- One motor's stator is a welded pile of 512 electrical sheets, each 0.5 mm thick. A few of them must also make room for the drive screws of a rating plate.
- Screws: 2.5 mm diameter, reaching 4.3 mm into the top flat, 28 mm either side of its middle. Two rows lie 100 mm apart along the shaft. Each screw must bite into metal.
- The sheet carries flux and air as its neighbours do: 260 mm square with corners on a 310 circle, 130 bore, 36 slots between 5.7 mm teeth, finned corner ducts from radius 108, and 11 mm bolt holes at (±52, ±111) from the axis. The pile's eight welds run in grooves, two a side, 54.5 mm either side of the middle: 20 mm wide at the mouth, 10 mm at the floor and 4 mm deep, with a bead 1.8 mm high.
- 3200 a year.

Drilling into the edge of a finished stack would spread the sheets and leave burrs between them. Here the hole is built up from the sheets themselves.

Each sheet has two notches in its top edge, 2.5 mm wide and 6 mm deep, at 28 mm either side of the middle. Four such sheets in a row make an opening 2 mm long. The 2.5 mm screw therefore cuts 0.25 mm into the plain sheet before it and the one behind, and holds there. The depth leaves 1.7 mm below the screw's tip.

Everything else follows the stack's contour, so flux, air and bolts pass unchanged. The material is the same M400-50A, 0.5 mm thick. Eight sheets a motor are too few for a die of their own, so they are cut by laser.

The part in build123d (millimetres):

```python
"""Notched lamination."""

from functools import cache
from math import cos, radians, sin, tan
from build123d import *

FRAME, CORNER_R = 260, 155
FLAT = FRAME / 2
SHEET = 0.5
GROOVE_AT, GROOVE_W, GROOVE_FLOOR, GROOVE_DEEP = 54.5, 20, 10, 4
BEAD_R, BEAD_HIGH = 3.5, 1.8
DUCT_R = 4
FIN_ROOT, FIN_SIDE, FIN_WALL, FIN_AT, FIN = 108, 62, 5, 11, 3  # each corner duct reaches down to the yoke, and two fins split it into three openings
TIE_AT = (52, 111)
TIE_HOLE = 11
TIES = [(a * TIE_AT[0], b * TIE_AT[1]) for a in (1, -1) for b in (1, -1)]
BORE, SLOTS, TOOTH = 130, 36, 5.7
SLOT_PITCH = 360 / SLOTS
SLOT_MOUTH = 3.2
MOUTH_END = 66
SHOULDER = 67.2
SLOT_CENTRE = 83.5
SLOT_R = SLOT_CENTRE * sin(radians(SLOT_PITCH / 2)) - TOOTH / 2
RIVETS = [(a * 28, b * 50) for a in (1, -1) for b in (1, -1)]
RIVET = 2.5
RIVET_DEEP = 6
UP = (Align.CENTER, Align.CENTER, Align.MIN)


def polar(r, angle):
    return r * cos(radians(angle)), r * sin(radians(angle))


def body_outline(inset=0):
    with BuildSketch() as outline:
        Rectangle(FRAME - 2 * inset, FRAME - 2 * inset)
        Circle(CORNER_R - inset, mode=Mode.INTERSECT)
    return outline.sketch


def grooved_outline():
    """The stack's outline: eight grooves, each with the bead that is welded along it."""
    floor = FLAT - GROOVE_DEEP
    with BuildSketch() as groove:
        Polygon((floor, -GROOVE_FLOOR / 2), (FLAT, -GROOVE_W / 2), (FLAT, GROOVE_W / 2), (floor, GROOVE_FLOOR / 2), align=None)
        with Locations((floor + BEAD_HIGH - BEAD_R, 0)):
            Circle(BEAD_R, mode=Mode.SUBTRACT)
    with BuildSketch() as outline:
        add(body_outline())
        with PolarLocations(0, 4):
            with Locations((0, GROOVE_AT), (0, -GROOVE_AT)):
                add(groove.sketch, mode=Mode.SUBTRACT)
    return outline.sketch


def duct(root, side, wall, fins=()):
    """The air duct in one corner."""
    with BuildSketch() as window:
        with Locations((side, side)):
            Rectangle(FLAT - wall - side, FLAT - wall - side, align=Align.MIN)
        Circle(CORNER_R - wall, mode=Mode.INTERSECT)
        Circle(root, mode=Mode.SUBTRACT)
        for offset_by in fins:
            with Locations(polar(offset_by, 135)):
                Rectangle(2 * FRAME, FIN, rotation=45, mode=Mode.SUBTRACT)
        fillet(window.vertices(), DUCT_R / 2 if fins else DUCT_R)
    return window.sketch


def slot_half_width(x, inset=0):
    half = radians(SLOT_PITCH / 2)
    return (SLOT_R - inset) / cos(half) - (SLOT_CENTRE - x) * tan(half)


def slot_room(inset, start):
    """A stator slot's pear shape from radius start outward, between teeth of even width."""
    r, w = SLOT_R - inset, slot_half_width(start, inset)
    dx, dy = polar(r, 90 + SLOT_PITCH / 2)
    with BuildSketch() as room:
        with BuildLine():
            Polyline((SLOT_CENTRE + dx, dy), (start, w), (start, -w), (SLOT_CENTRE + dx, -dy))
            ThreePointArc((SLOT_CENTRE + dx, -dy), (SLOT_CENTRE + r, 0), (SLOT_CENTRE + dx, dy))
        make_face()
    return room.sketch


def mirrored(half):
    return half + [(x, -y) for x, y in half[::-1]]


def stator_slot():
    with BuildSketch() as slot:
        add(slot_room(0, SHOULDER))
        Polygon(*mirrored([(BORE / 2 - 1, -SLOT_MOUTH / 2), (MOUTH_END, -SLOT_MOUTH / 2), (SHOULDER, -slot_half_width(SHOULDER))]), align=None)
    return slot.sketch


@cache
def stator_sheet():
    with BuildSketch() as sheet:
        add(grooved_outline())
        Circle(BORE / 2, mode=Mode.SUBTRACT)
        with PolarLocations(0, SLOTS, SLOT_PITCH / 2):
            add(stator_slot(), mode=Mode.SUBTRACT)
        with PolarLocations(0, 4):
            add(duct(FIN_ROOT, FIN_SIDE, FIN_WALL, (FIN_AT, -FIN_AT)), mode=Mode.SUBTRACT)
        with Locations(*TIES):
            Circle(TIE_HOLE / 2, mode=Mode.SUBTRACT)
    return sheet.sketch


# Four of these in a row leave the hole for a drive screw, which bites into the sheets before and behind
with BuildPart() as lamination:
    extrude(stator_sheet(), SHEET)
    with Locations(*{(x, FLAT, 0) for x, _ in RIVETS}):
        Box(RIVET, 2 * RIVET_DEEP, SHEET, align=UP, mode=Mode.SUBTRACT)

result = lamination.part
```
